- Keeps a toothed belt from walking off the open end of a small pulley.
- The pulley ends in a spigot 22 mm across and 2 mm long, beyond a toothed face 30.7 mm across and 10 mm wide.
- The belt is 9 mm wide, and its back runs at a radius of 17.05 mm. It rubs sideways with a few newtons.
- The nearest guard leaves 39 mm across.
- Must go on after the teeth are cut, and stay on for good.
- 600 a year, for 150 machines.

The flange has to stand higher than the belt's back and still clear the guard. At 36 mm across it rises 0.95 mm above the belt and leaves 1.5 mm to the guard all round.

It is a plain ring, 2 mm thick, so it ends flush with the spigot. The bore is 22.2 mm. That leaves 0.1 mm all round for retaining compound, which is enough for a few newtons of side force and needs no screws or rolled edge.

A ring this simple is laser-cut from 6061 sheet. Tumbling takes off the burr that would otherwise wear the belt's edge. A stamping tool would not pay at 600 a year.

CAD program (build123d, mm):

```python
"""Pulley flange."""

from build123d import *

GLUE_GAP = 0.2
FLANGE_D = 36
FLANGE_T = 2
SPIGOT_D = 22
X, Y, Z = Vector(1, 0, 0), Vector(0, 1, 0), Vector(0, 0, 1)


def size(span):
    return span[1] - span[0]


def across(axis, start):
    """The sketch plane across an axis: (y, z) across X, (x, z) across Y, (x, y) across Z."""
    return Plane.YZ.offset(start) if axis == X else Plane.XZ.offset(-start) if axis == Y else Plane.XY.offset(start)


def rod(d, span, at=(0, 0), axis=Z, mode=Mode.ADD):
    with BuildSketch(across(axis, span[0])) as round_face:
        with Locations(at):
            Circle(d / 2)
    extrude(round_face.sketch, size(span), dir=axis, mode=mode)


d = FLANGE_D
bore = SPIGOT_D + GLUE_GAP
width = FLANGE_T

with BuildPart() as race:
    rod(d, (0, width))
    rod(bore, (0, width), mode=Mode.SUBTRACT)

result = race.part
```
